Grippers bolt to this piece at the tip of a robot arm, to the pattern of ISO 9409-1-31.5-4-M5 (40 mm rim, 20 mm recess, four M5 and a 5 mm pin on 31.5 mm). It sits on a reducer's output face, 54 mm across, which has eight M3 threads on 46 mm, a 3 mm hole at 22.5° on that circle for the head of a locating pin, whose 2.5 mm shank this piece holds, and a 16 mm bore from which no grease may escape. A fixed housing surrounds it with a 56 mm opening that ends 8 mm above the output face. The tool weighs 5 kg with its centre 100 mm ahead, so about 5 Nm of tilt, and the drive can twist with 18 Nm; yearly need 400.

Tools are changed often and their threads are small, so I use C45 steel, turned from bar and blackened.

A disc 54 mm across and 5 mm thick lies on the output face and turns in the housing's opening with 1 mm of room. The M3 heads stand on the disc, just outside the 40 mm rim. They end 8 mm above the output face, level with the housing. The rim rises to 14 mm, so 6 mm of it stays free for the tool to centre on.

The four M5 threads run through the full 14 mm. The recess is 6 mm deep.

Behind the disc a 16 mm spigot, 7 mm long, centres the flange in the reducer's bore. A groove 1.2 mm deep holds an O-ring there. It seals inside all the screw and pin holes, so grease cannot reach any of them. The locating pin is pressed into a reamed hole in the disc.

The model, in build123d:

```python
"""Tool flange."""

import functools
import math
from typing import NamedTuple
from build123d import *

SHOULDER_Z, UPPER_ARM, FOREARM_L, FOREARM_UP = 492, 370, 395, 20
LEAN, RISE, BEND = 28, 19, 11  # upper arm back from upright, forearm above level, wrist above the forearm
DRAFT = math.tan(math.radians(1.1))  # upright cast and moulded walls lean by this
LEAD_IN = 0.5
WRIST_FRONT = -118
TOOL_D, TOOL_RECESS, TOOL_PCD, TOOL_PIN, TOOL_T, TOOL_DISC = 40, 20, 31.5, 5, 14, 5  # ISO 9409-1-31.5-4-M5, with 6 mm of free rim


class Motor(NamedTuple):
    """AC servo with brake and absolute encoder. Its face is on z = 0, the shaft points to +z and the plugs to +x."""
    watts: int
    frame: int
    length: int
    flange_t: int
    spigot: int
    pcd: int
    bolts: int
    m: int
    shaft: int
    shaft_l: int
    top_rpm: int
    grams: int


class Gear(NamedTuple):
    """Housed strain-wave reducer. The input side of its flange is on z = 0 and its output points to +z.
    The input is a shaft that reaches so far out, or with no reach a bore for the motor's shaft. race: the circle of its rollers."""
    size: int
    flange: int
    flange_t: int
    pcd: int
    bolts: int
    m: int
    pilot: int
    spigot: int
    barrel: int
    out_d: int
    length: int
    out_pcd: int
    out_m: int
    dowel: int
    ratio: int
    shaft: int
    reach: int
    hollow: int
    race: int
    grams: int


MOTOR_100 = Motor(100, 40, 109, 5, 30, 46, 2, 4, 8, 25, 6000, 560)
GEAR_6 = Gear(14, 73, 7, 65, 8, 4, 56, 3, 20, 54, 29, 46, 3, 3, 50, MOTOR_100.shaft, 0, 0, 42, 500)
DOWELS = {6: (4, 8), 5: (4, 8), 3: (2.5, 5)}  # diamond pins by their head, which is as long as wide: the shank's diameter and length
DOWEL_ANGLE = 22.5
GROOVE_W = 2
GROOVE_DEEP = 1.2
ADAPTER_6_T = 18
FIT = 0.03
DOWEL_PRESS = 0.02


def seat(origin, z, x):
    return Location(Plane(origin, x_dir=x, z_dir=z))


X, Y, Z = Vector(1, 0, 0), Vector(0, 1, 0), Vector(0, 0, 1)
FLIP = Rot(180, 0, 0)
BASE = Location()
ARM = Pos(0, 0, SHOULDER_Z) * Rot(0, LEAN, 0)
ELBOW = ARM * Pos(0, 0, UPPER_ARM) * Rot(0, RISE - LEAN, 0)
FOREARM = ELBOW * Pos(-FOREARM_L, 0, FOREARM_UP)
WRIST = FOREARM * Rot(0, BEND, 0)
NOSE = WRIST * seat((WRIST_FRONT, 0, 0), -X, Z)
J6 = NOSE * Pos(0, 0, ADAPTER_6_T)
OUT_6 = J6 * Pos(0, 0, GEAR_6.length)


def tangents(circles):
    """For each circle: where the outline meets and leaves it, its heading as it arrives, and how far it turns there."""
    headings = [
        math.atan2(q[1] - p[1], q[0] - p[0]) - math.asin((q[2] - p[2]) / math.dist(p[:2], q[:2]))
        for p, q in zip(circles, [*circles[1:], circles[0]])]
    out = []
    for (a, b, r), before, after in zip(circles, [headings[-1], *headings], headings):
        turn = (after - before + math.pi) % math.tau - math.pi if r == 0 else (after - before) % math.tau if r > 0 else -(
            (before - after) % math.tau)
        out.append(([(a + r * math.sin(h), b - r * math.cos(h)) for h in (before, before + turn / 2, after)], before, turn))
    return out


def inset(circles, by, least=2):
    """The outline moved inward. Sharp corners stay sharp, and round ones keep the least radius."""
    out = []
    for (a, b, r), (_, heading, turn) in zip(circles, tangents(circles)):
        new = 0 if r == 0 else max(r - by, min(least, r)) if r > 0 else r - by
        shift = (new - r + by) / math.cos(turn / 2) if new != r - by else 0
        out.append((a - shift * math.sin(heading + turn / 2), b + shift * math.cos(heading + turn / 2), new))
    return out


def outline(circles):
    if len(circles) == 1:
        return Wire.make_circle(circles[0][2], Plane((*circles[0][:2], 0)))
    arcs = [points for points, _, _ in tangents(circles)]
    edges = []
    for circle, arc, following in zip(circles, arcs, [*arcs[1:], arcs[0]]):
        edges += [Edge.make_three_point_arc(*arc)] if circle[2] else []
        edges.append(Edge.make_line(arc[2], following[0]))
    return Wire(edges)


def prism(circles, axis, *levels, edge=0, parting=None, least=2):
    """A solid along X (outline in y, z), Y (x, z) or Z (x, y) through levels, each a place or (place, inset).
    parting: it is drafted from there. edge: the radius round its two ends."""
    levels = [level if isinstance(level, tuple) else (level, 0) for level in levels]
    if parting is not None:
        levels = sorted(levels + [(parting, levels[0][1])] * (levels[0][0] < parting < levels[-1][0]))
        levels = [(at, by + abs(at - parting) * DRAFT) for at, by in levels]
    plane, sign = (Plane.YZ, 1) if axis == X else (Plane.XZ, -1) if axis == Y else (Plane.XY, 1)
    wires = [
        plane.offset(sign * at)
        * outline(inset(circles, by, least) if len(circles) > 1 else [(*circles[0][:2], circles[0][2] - by)])
        for at, by in levels]
    straight = len(levels) == 2 and levels[0][1] == levels[1][1]
    solid = Solid.extrude(
        Face(wires[0]), axis * (levels[1][0] - levels[0][0])) if straight else Solid.make_loft(wires, ruled=True)
    ends = solid.faces().filter_by(Axis((0, 0, 0), axis))
    return solid.fillet(edge, [e for face in ends for e in face.edges()]) if edge else solid


def turned(*points):
    """A solid of revolution about Z from its section (radius, z)."""
    return Solid.revolve(Face(Wire.make_polygon([(r, 0, z) for r, z in points])), 360, Axis.Z)


def tube(inside, outside, z0, z1):
    return turned((inside / 2, z0), (outside / 2, z0), (outside / 2, z1), (inside / 2, z1))


PITCH = {3: 0.5, 4: 0.7, 5: 0.8, 6: 1, 8: 1.25, 10: 1.5, 12: 1.75}
CLEARANCE = {2.9: 3.2, 3: 3.4, 4: 4.5, 5: 5.5, 6: 6.6, 8: 9}
HEAD = {2.9: 5.5, 3: 5.5, 4: 7, 5: 8.5, 6: 10, 8: 13}


def ring(pcd, count, start=0):
    return [(pcd / 2 * math.cos(a), pcd / 2 * math.sin(a)) for a in (math.radians(start + 360 * k / count) for k in range(count))]


class Holes(NamedTuple):
    """Equal holes that open on the plane z = 0 of place, and go down from it.
    how: drill, tap, ream, mill (a round pocket), bore (a fit, with a lead-in), spot (a flat-bottomed drill),
    slot (from one point to the other), track (the same, anticlockwise round the origin) or groove (for an O-ring, d outside).
    cored: the size as cast. fine: the pitch of a fine thread. cutter: that of a track, which rounds its corners."""
    name: str
    place: Location
    points: list
    d: float
    depth: float
    how: str = "drill"
    through: bool = False
    cored: float = 0
    fine: float = 0
    cutter: float = 0

    @property
    def pitch(self):
        return self.fine or PITCH[self.d]

    def within(self, frame):
        return self._replace(place=frame.inverse() * self.place)

    @property
    def mouths(self):
        return [(self.place * Pos(*point)).position for point in self.points]

    @property
    def out(self):
        return self.place.z_axis.direction

    @property
    def drilled(self):
        """How deep the drill goes ahead of a tap or reamer in a blind hole."""
        return self.depth + (
            0 if self.through else 2 * self.pitch + 0.5 if self.how == "tap" else 1.5 if self.how == "ream" else 0)

    @property
    def arc(self):
        """The radius of a track, and the angles at which it starts and ends."""
        start, end = (math.degrees(math.atan2(b, a)) for a, b in self.points)
        return math.hypot(*self.points[0]), start, start + (end - start) % 360

    def solids(self):
        r, wall, point = self.d / 2, [], 0
        if self.how == "track":
            (radius, start, end), play = self.arc, r - self.cutter / 2
            inner, outer = ([ring(2 * (radius + by), 1, a)[0] for a in (start, (start + end) / 2, end)] for by in (-play, play))
            path = Wire([
                Edge.make_three_point_arc(*outer), Edge.make_line(outer[2], inner[2]), Edge.make_three_point_arc(*inner[::-1]),
                Edge.make_line(inner[0], outer[0])])
            return [Solid.extrude(Face(path.offset_2d(self.cutter / 2)), -Z * self.depth).moved(self.place)]
        if self.how == "groove":
            return [tube(self.d - 2 * GROOVE_W, self.d, -self.depth, 0).moved(self.place)]
        if self.how == "slot":
            return [prism([(*end, r) for end in self.points], Z, -self.depth, 0).moved(self.place)]
        if self.how in ("tap", "ream") and not self.through:
            pilot = r - (self.pitch / 2 if self.how == "tap" else 0.1)
            wall, point = [(pilot, -self.depth), (pilot, -self.drilled)], pilot * math.tan(math.radians(20))
        mouth = [(r + LEAD_IN, 0), (r, -LEAD_IN)] if self.how == "bore" else [(r, 0)]
        tool = turned((0, 0), *mouth, (r, -self.depth), *wall, (0, -self.drilled - point))
        return [tool.moved(self.place * Pos(*point)) for point in self.points]

    def threads(self):
        return [
            {"male": False, "d": self.d, "pitch": self.pitch, "from": list(p), "to": list(p - self.out * self.depth)}
            for p in self.mouths]


class Screws(NamedTuple):
    """Screws whose heads bear on the plane z = 0 of place. They pass through grip before their thread holds."""
    name: str
    place: Location
    points: list
    m: float
    length: float
    grip: float
    standard: str = "ISO4762"

    def clear(self, start=0, depth=None):
        return Holes(
            self.name, self.place * Pos(0, 0, -start), self.points, CLEARANCE[self.m], depth or self.grip - start, through=True)

    def sunk(self, depth, d=None, how="mill"):
        return Holes(self.name, self.place * Pos(0, 0, depth), self.points, d or math.ceil(HEAD[self.m] + 0.5), depth, how)

    def tapped(self, through=0):
        depth = through or math.ceil(self.length - self.grip + 1.5 * PITCH[self.m])
        return Holes(self.name, self.place * Pos(0, 0, -self.grip), self.points, self.m, depth, "tap", bool(through))

    def copies(self):
        return [self.place * Pos(*point) * make_screw(self.standard, self.m, self.length) for point in self.points]


CENTRE = [(0, 0)]


def recess(name, place, z, d, depth, how="mill", cored=0, through=False, at=CENTRE):
    return Holes(name, place * Pos(0, 0, z), at, d, depth, how, through, cored)


def within(frame, *tables):
    return [table.within(frame) for table in tables]


def cut(tables):
    """Takes the holes out of the part that is being built."""
    for table in tables:
        add(table.solids(), mode=Mode.SUBTRACT)


def output_screws(joint, place, gear, length, grip):
    return Screws(f"{joint} output screw", place * Pos(0, 0, grip), ring(gear.out_pcd, 8), gear.out_m, length, grip)


def dowel_point(gear):
    return ring(gear.out_pcd, 1, DOWEL_ANGLE)


def dowel_hole(place, gear, depth):
    """The dowel is pressed into the link up to its head, so that no pressing force goes through a reducer's bearing."""
    shank, _ = DOWELS[gear.dowel]
    return Holes("dowel", place * FLIP, [(a, -b) for a, b in dowel_point(gear)], shank - DOWEL_PRESS, depth, "ream", True)


OUTPUT_6 = output_screws("J6", OUT_6, GEAR_6, 10, TOOL_DISC)
TOOL_FLANGE_HOLES = [
    *within(OUT_6, OUTPUT_6.clear(), dowel_hole(OUT_6, GEAR_6, TOOL_DISC)),
    recess("tool screw", BASE, TOOL_T, 5, TOOL_T, "tap", through=True, at=ring(TOOL_PCD, 4, 45)),
    recess("tool pin", BASE, TOOL_T, TOOL_PIN, TOOL_T, "ream", through=True, at=ring(TOOL_PCD, 1))]


def corner(r, z, dr, dz, size=LEAD_IN):
    """A chamfered corner of a section, as two points: size away along dr, then size away along dz."""
    return [(r + dr * size, z), (r, z + dz * size)]


def groove(r, z):
    return [(r, z), (r - GROOVE_DEEP, z), (r - GROOVE_DEEP, z + GROOVE_W), (r, z + GROOVE_W)]


TOOL_SPIGOT, TOOL_SPIGOT_L, TOOL_GROOVE = 16, 7, -5  # the spigot's O-ring shuts the bore of the J6 output, inside all holes
TOOL_SPIGOT_R = (TOOL_SPIGOT - FIT) / 2
TOOL_FLANGE_SECTION = [
    (0, -TOOL_SPIGOT_L), *corner(TOOL_SPIGOT_R, -TOOL_SPIGOT_L, -1, 1), *groove(TOOL_SPIGOT_R, TOOL_GROOVE), (TOOL_SPIGOT_R, 0),
    (GEAR_6.out_d / 2, 0),
    *corner(GEAR_6.out_d / 2, TOOL_DISC, -1, -1)[::-1], ((TOOL_D - 0.02) / 2, TOOL_DISC),
    *corner((TOOL_D - 0.02) / 2, TOOL_T, -1, -1)[::-1], *corner(TOOL_RECESS / 2, TOOL_T, 1, -1), (TOOL_RECESS / 2, TOOL_T - 6),
    (0, TOOL_T - 6)]


@functools.cache
def make_screw(standard, m, length):
    with BuildPart() as screw:
        shank = [(0, -length), *corner(m / 2, -length, -1, 1, 0.12 * m), (m / 2, 0)]
        if standard == "ISO4762":
            high, head = m, [(HEAD[m] / 2, 0), (HEAD[m] / 2, 0.9 * m), (0.45 * HEAD[m], m)]
        elif standard == "ISO7380":
            high, head = 0.55 * m, [(0.95 * m, 0), (0.95 * m, 0.08 * m), (0.86 * m, 0.22 * m), (0.39 * m, 0.55 * m)]
        elif standard == "TAPPING":
            high = 2.4
            head = [(HEAD[m] / 2, 0), (HEAD[m] / 2, 1.4), (1.8, 2.4)]
            shank = [(0, -length), (0.3, -length), (m / 2, 2.3 - length), (m / 2, 0)]
        else:
            high, head = 0, []
        add(turned(*shank, *head, (0, high)))
        with BuildSketch(Plane.XY.offset(high)):
            RegularPolygon(0.39 * m if standard == "ISO4762" else 0.26 * m, 6, major_radius=False)
        extrude(amount=-0.55 * m if standard == "ISO4762" else -0.35 * m, mode=Mode.SUBTRACT)
    return screw.part


FRAMES = {"base": BASE, "turret": BASE, "upper arm": ARM, "elbow": ELBOW, "forearm": FOREARM, "wrist": WRIST}


def way_point(body, place, point, heading):
    start, ahead = ((place * Pos(p)).position for p in (Vector(point), Vector(point) + Vector(heading).normalized()))
    return [body, list(start), list(ahead - start)]


def through(body, point, heading):
    return way_point(body, FRAMES[body], point, heading)


section = TOOL_FLANGE_SECTION
holes = TOOL_FLANGE_HOLES

with BuildPart() as piece:
    with BuildSketch(Plane.XZ):
        Polygon(*section, align=None)
    revolve(axis=Axis.Z)
    cut(holes)

result = piece.part
```
